A servo motor drives a robot-joint reducer through this pinion, which it alone supports. Heights are from the motor shaft's shoulder, where the pinion seats.

- Shaft: 28 mm, 38 long, 8 mm key. A low-head M8 draw bolt, head 13 × 5, enters the shaft from the far end.
- Three gears at centre distance 63: 51 teeth, module 2, 20°, shift −0.5, at heights 105 to 117. Reduction 4.25.
- On the way there it passes orbiting discs that leave a free radius of 22.8.
- The driven link's spigot may reach down to height 119 and turns with the output; the bolt head must stay below it.
- 23 Nm at 2,565 rpm, 57 Nm when starting.
- It enters the gears blind, with the motor.
- Grease all round; 1,200 a year.

Twelve teeth give the 4.25. At 20° so few would be undercut, and the +0.5 shift prevents it.

The pinion is turned from 16MnCr5 bar, slotted and hobbed. Only the teeth are carburised, then bore and hub are ground.

- The hub is 44 across, the most that the discs allow with 0.8 to spare. It leaves about 4.2 mm outside the keyway's corners.
- The bore is 40 deep, so the shaft's end stays free and the pinion seats on the shoulder.
- The teeth are 15 long and meet the gears at full height over nearly 11 of their 12.
- A 19.8 mm neck behind them, below the roots, lets the hob run out. With its 9 mm bolt hole it sees about 39 MPa of shear at 57 Nm.
- A counterbore 4 deep sinks the bolt head, which ends at height 118.
- A 1 mm chamfer at the tip helps the teeth to find the gears.

The model, in build123d:

```python
"""Input pinion, built up from the shaft's shoulder at z = 0. Only GEAR_TOP and PINION_BOTTOM count from 1 mm below it."""

import math
from build123d import *

LEAD = 1  # lead-in chamfers of seats
GROOVE_CORNER = 0.5  # in the necks of hardened shafts, and at ground shoulders
MODULE = 2
PRESSURE_ANGLE = 20
PINION_TEETH = 12
SHIFT = 0.5  # plus on the pinion, minus on the gears
BACKLASH = 0.04  # off each tooth's thickness
GEAR_TOP = 118
GEAR_EDGE = 0.3
PINION_D = MODULE * (PINION_TEETH + 2 + 2 * SHIFT)
PINION_BOTTOM = 1
PINION_FACE = 15
HUB_D, HUB_TOP = 44, 45
RUN_OUT_D, RUN_OUT_LENGTH = 19.8, 16  # under the roots, for the hob
MOTOR_SHAFT, MOTOR_DEPTH = 28, 40  # H7; the motor's own shaft seal closes the grease room behind it
KEY_WIDTH, KEY_REACH = 8, 17.3  # DIN 6885
KEY_RELIEF_D, KEY_RELIEF_WIDTH = 36, 4
DRAW_BOLT_HOLE, DRAW_BOLT_SINK, DRAW_BOLT_DEPTH = 9, 13.5, 4  # for the motor's low-head M8, DIN 7984, which ends 1 under the driven link's spigot


def polar(radius, angle):
    return radius * math.cos(math.radians(angle)), radius * math.sin(math.radians(angle))


class Radius(float):
    """The size of a rounded corner, where a plain number is a chamfer."""


def section(*corners):
    """Half of a turned shape, from (diameter, height) or (diameter, height, chamfer or Radius) corners."""
    with BuildSketch(Plane.XZ) as half:
        Polygon(*[(d / 2, z) for d, z, *_ in corners], align=None)
        for d, z, *size in corners:
            if size:
                blend = fillet if isinstance(size[0], Radius) else chamfer
                blend(half.vertices().sort_by_distance((d / 2, z))[0], *size)
    return half.sketch


def tooth_gap(teeth, module, pressure, shift, thinning, inner, outer):
    """The space between two involute teeth, about +x, from the diameter inner to outer."""
    alpha = math.radians(pressure)
    base = module * teeth * math.cos(alpha)
    at_pitch = (math.pi / 2 - 2 * shift * math.tan(alpha) + thinning / module) / teeth

    def flank(d):
        roll = math.acos(min(base / d, 1))
        return polar(d / 2, math.degrees(at_pitch + math.tan(roll) - roll - math.tan(alpha) + alpha))

    start = max(inner, base)
    with BuildSketch() as gap:
        with BuildLine():
            Spline(*[flank(start + (outer - start) * k / 5) for k in range(6)])
            if inner < base:
                Line(flank(inner), flank(base))
            mirror(about=Plane.XZ)
            for d in (inner, outer):
                x, y = flank(d)
                ThreePointArc((x, y), (d / 2, 0), (x, -y))
        make_face()
    return gap.sketch


def hobbed_gaps(teeth, module, pressure, shift, thinning):
    """All the gaps that a hob cuts, 2.25 modules deep."""
    root = module * (teeth - 2.5 + 2 * shift)
    gap = tooth_gap(teeth, module, pressure, shift, thinning, root, root + 4.8 * module)
    with BuildSketch() as gaps:
        with PolarLocations(0, teeth):
            add(gap)
    return gaps.sketch


top = GEAR_TOP - PINION_BOTTOM
teeth = top - PINION_FACE
neck = teeth - RUN_OUT_LENGTH
seat = top - DRAW_BOLT_DEPTH
relief = MOTOR_DEPTH - KEY_RELIEF_WIDTH
with BuildPart() as pinion:
    revolve(section(
        (MOTOR_SHAFT, 0, LEAD), (HUB_D, 0, LEAD), (HUB_D, HUB_TOP), (PINION_D, HUB_TOP + (HUB_D - PINION_D) / 2), (PINION_D, neck),
        (RUN_OUT_D, neck, Radius(GROOVE_CORNER)), (RUN_OUT_D, teeth, Radius(GROOVE_CORNER)), (PINION_D, teeth), (PINION_D, top, LEAD),
        (DRAW_BOLT_SINK, top, GEAR_EDGE), (DRAW_BOLT_SINK, seat, Radius(GROOVE_CORNER)), (DRAW_BOLT_HOLE, seat),
        (DRAW_BOLT_HOLE, MOTOR_DEPTH), (KEY_RELIEF_D, MOTOR_DEPTH), (KEY_RELIEF_D, relief), (MOTOR_SHAFT, relief)), Axis.Z)
    Box(KEY_REACH, KEY_WIDTH, relief, align=(Align.MIN, Align.CENTER, Align.MIN), mode=Mode.SUBTRACT)
    gaps = hobbed_gaps(PINION_TEETH, MODULE, PRESSURE_ANGLE, SHIFT, BACKLASH)
    extrude(gaps.moved(Pos(0, 0, teeth)), amount=PINION_FACE, dir=(0, 0, 1), mode=Mode.SUBTRACT)

result = pinion.part
```
